In a walking exoskeleton the wearer's shoe stands on a metal foot plate. This piece holds the shoe sideways and anchors what keeps it there. It must serve left and right feet.

Positions are from the middle of its four screws, on the plate's top:

- M4 threads in the plate, 30 mm to each side and 20 mm before and behind.
- An instep strap, 34 mm wide, is held on one side, and the 25 mm webbing that tightens it on the other, each by one 4 mm rivet, 33 mm forward and 22 mm up. Both leave leaning 35° forward.
- A 2 mm plastic heel cup is glued to the inner sides, from the middle backward and from 8 mm up.
- Shoes are up to 95 mm wide here.

If the toe catches, the knee drive's 127 N m acts as little as 0.43 m lower, with 295 N. Each side takes half of it, at worst straight inward. Indoor use; 160 pieces a year.

One U of sheet gives a floor for the screws and two walls for strap and heel cup. The walls stand 100 mm apart inside, so 96 mm remain between the sides of the cup for a 95 mm shoe.

The strap's pull bends the wall at its foot. 148 N at 21 mm is 3.1 N m. Spread at 45°, it loads 37 mm of the fold. There 2 mm sheet has a section modulus of 25 mm³, so it sees about 126 MPa. Aluminium 5052-H32 yields near 190, and bends over a 4 mm inside radius without cracking.

Each wall tapers from 88 mm at its foot to 56 mm at the top, with 12 mm corners that don't catch on trousers. The taper still leaves 9 mm of metal in front of the rivet's hole.

It is laser-cut with all its holes and bent twice on the brake. The outline is symmetrical from side to side, so one piece fits both feet.

The model, in FreeCAD:

```python
"""Binding. It lies on the outer face of one wall, with the walls' top edges at x = 0. The middle of the four screws, on the plate's top, is at (52, 0, 52); up is -x, and forward is -y."""

import FreeCAD as App
import Part
from FreeCAD import Vector

CLEAR = {3: 3.4, 4: 4.5, 5: 5.5, 6: 6.6, 8: 9}
BINDING_W = 92
BINDING_SCREWS = [(x, y) for x in (-30, 30) for y in (-20, 20)]
INSTEP_RIVET = (16, -33)
Y = Vector(0, 1, 0)
Z = Vector(0, 0, 1)

thick, corner = 2, 12
flap, bend = 46, 4
reach = flap + bend + thick
height = BINDING_W + 2 * (bend + thick)


def bent_block(inset):
    """A long block inside the binding's outer faces, with its two bends rounded."""
    block = Part.makeBox(reach + 10, 120, height - 2 * inset, Vector(-10 - inset, -60, inset))
    edges = [e for e in block.Edges if e.CenterOfMass.x > reach - inset - 0.01 and e.BoundBox.YLength > 1]
    return block.makeFillet(bend + thick - inset, edges)


# The sheet, bent to a U
sheet = bent_block(0).cut(bent_block(thick))

# Its outline, seen along z, with the flaps' free corners rounded
points = [(0, -38), (flap, -48), (reach + 1, -48), (reach + 1, 40), (flap, 40), (0, 18)]
wire = Part.makePolygon([Vector(x, y, -1) for x, y in points + points[:1]])
outline = Part.Face(wire).extrude(Z * (height + 2))
outline = outline.makeFillet(corner, [e for e in outline.Edges if e.BoundBox.XMax < 0.01 and e.BoundBox.ZLength > 1])
piece = sheet.common(outline)

# One rivet hole through both flaps, and the screw holes through the plate
holes = [Part.makeCylinder(4.2 / 2, height + 2, Vector(flap - INSTEP_RIVET[0], INSTEP_RIVET[1], -1), Z)]
for x, y in BINDING_SCREWS:
    holes.append(Part.makeCylinder(CLEAR[4] / 2, thick + 2, Vector(reach - thick - 1, y, height / 2 + x), Vector(1, 0, 0)))

result = piece.cut(holes).removeSplitter()
Part.show(result)
```
